A timing belt drives a conveyor roller, and its guard needs a rear wall behind the pulleys, to keep fingers out. Datum: the motor shaft's axis on the motor plate's outer face, where the wall lies. Positions are (forward, up) in mm.

- Motor shaft 15 mm. Roller shaft 16 mm at (167, 135). The pulleys start 3 mm off the plate.
- Wall and motor plate slide together, up to 4 mm each way along the rail, to tension the belt; the roller shaft stays.
- Four M6 studs hold the wall at (−36, 135), (85, 135), (−36, 57) and (0, −56).
- The plate's clamp screws, in 11.5 mm counterbores at (−13, 117), (−13, 153), (67, 117) and (67, 153), must stay within reach of a key.
- A removable cover fits round the wall. Its inside runs straight between arcs: radius 33.5 about the roller shaft, and 12.5 about (−41, 156), (−41, −57) and (52, −57).

No load but handling. Twelve a year.

A flat sheet does this job. It is laser-cut from 1.5 mm DC01 and powder-coated, with no bends. It takes half of the 3 mm behind the pulleys and leaves 1.5 mm free.

The edge follows the cover's inside, 0.5 mm smaller all round, so the cover slips over it and leaves no opening for a finger.

The roller shaft passes a slot 22 mm high and 30 mm long. The shaft is 16 mm thick, so after 4 mm of sliding 3 mm is still free beside it, and there is 3 mm above and below. The motor moves with the wall, and its shaft needs only a round hole of 22 mm.

Four 11.5 mm holes continue the counterbores of the plate's clamp screws. With the cover off, a key loosens them through the wall, and the belt is tensioned with its pulleys in place. Four 6.6 mm holes take the studs.

The model, in CadQuery:

```python
"""Guard back. A key reaches the motor plate's clamp screws through it, so that the timing belt is tensioned in place.

The origin lies on the motor plate's outer face, 18 mm below the motor shaft's axis; x is forward and z is up."""

from math import asin, atan2, cos, sin
import cadquery as cq

GRID = 30
FOOT_BAR_Z = 113
LEG_Z, LEG_L = FOOT_BAR_Z + GRID / 2, 600
LENGTH = 1500
RAIL_H = 70
RAIL_SLOT = 18
AXIS_Z = LEG_Z + LEG_L + RAIL_H / 2
RAIL_TOP = AXIS_Z + RAIL_H / 2
UPPER_SLOT = AXIS_Z + RAIL_SLOT
LOWER_SLOT = AXIS_Z - RAIL_SLOT
NOSE_X = (LENGTH - RAIL_H) / 2
JOURNAL_D = 16
MOTOR_X = 548
MOTOR_Z = 610
MOTOR_OFFSET = 18
MOTOR_SHAFT_D = 15
PLATE_SCREW_X = (535, 615)
PLATE_SINK_D = 11.5
GUARD_T = 1.5
GUARD_X0 = 493
GUARD_X1 = 600
GUARD_Z0 = 557
GUARD_R = 14
PILLARS = ((512, AXIS_Z), (633, AXIS_Z), (512, 685), (MOTOR_X, 572))
CLEAR = {3: 3.4, 4: 4.5, 5: 5.5, 6: 6.6, 8: 9}
X = cq.Vector(1, 0, 0)
Y = cq.Vector(0, 1, 0)


def from_motor(x, z):
    return x - MOTOR_X, z - MOTOR_Z


CLAMP_HOLES = [from_motor(x, z) for x in PLATE_SCREW_X for z in (LOWER_SLOT, UPPER_SLOT)]


def guard_outline(inset=0):
    """Round about the drive shaft, with three small corners about the motor."""
    big, small = RAIL_H / 2 - inset, GUARD_R - inset
    nose = cq.Vector(*from_motor(NOSE_X, AXIS_Z))
    top, heel, toe = (
        cq.Vector(*from_motor(*p))
        for p in (
            (GUARD_X0 + GUARD_R, RAIL_TOP - GUARD_R),
            (GUARD_X0 + GUARD_R, GUARD_Z0 + GUARD_R),
            (GUARD_X1, GUARD_Z0 + GUARD_R),
        )
    )
    span = nose - toe
    slope = atan2(span.y, span.x) - asin((big - small) / span.Length)
    out = cq.Vector(sin(slope), -cos(slope), 0)
    arcs = [
        (toe, small, Y * -1, out),
        (nose, big, out, Y),
        (top, small, Y, X * -1),
        (heel, small, X * -1, Y * -1),
    ]
    outline = cq.Workplane("XZ").moveTo(heel.x, heel.y - small)
    for centre, r, start, end in arcs:
        first = centre + start * r
        middle = centre + (start + end).normalized() * r
        last = centre + end * r
        outline = (
            outline.lineTo(first.x, first.y)
            .threePointArc((middle.x, middle.y), (last.x, last.y))
        )
    return outline.close()


result = (
    guard_outline(GUARD_T + 0.5)
    .extrude(-GUARD_T)
    .pushPoints([from_motor(*pillar) for pillar in PILLARS])
    .circle(CLEAR[6] / 2)
    .cutThruAll()
    .pushPoints(CLAMP_HOLES)
    .circle(PLATE_SINK_D / 2)
    .cutThruAll()
    .pushPoints([(0, MOTOR_OFFSET)])
    .circle((MOTOR_SHAFT_D + 7) / 2)
    .cutThruAll()
    .pushPoints([from_motor(NOSE_X, AXIS_Z)])
    .slot2D(8 + JOURNAL_D + 6, JOURNAL_D + 6)
    .cutThruAll()
)
```
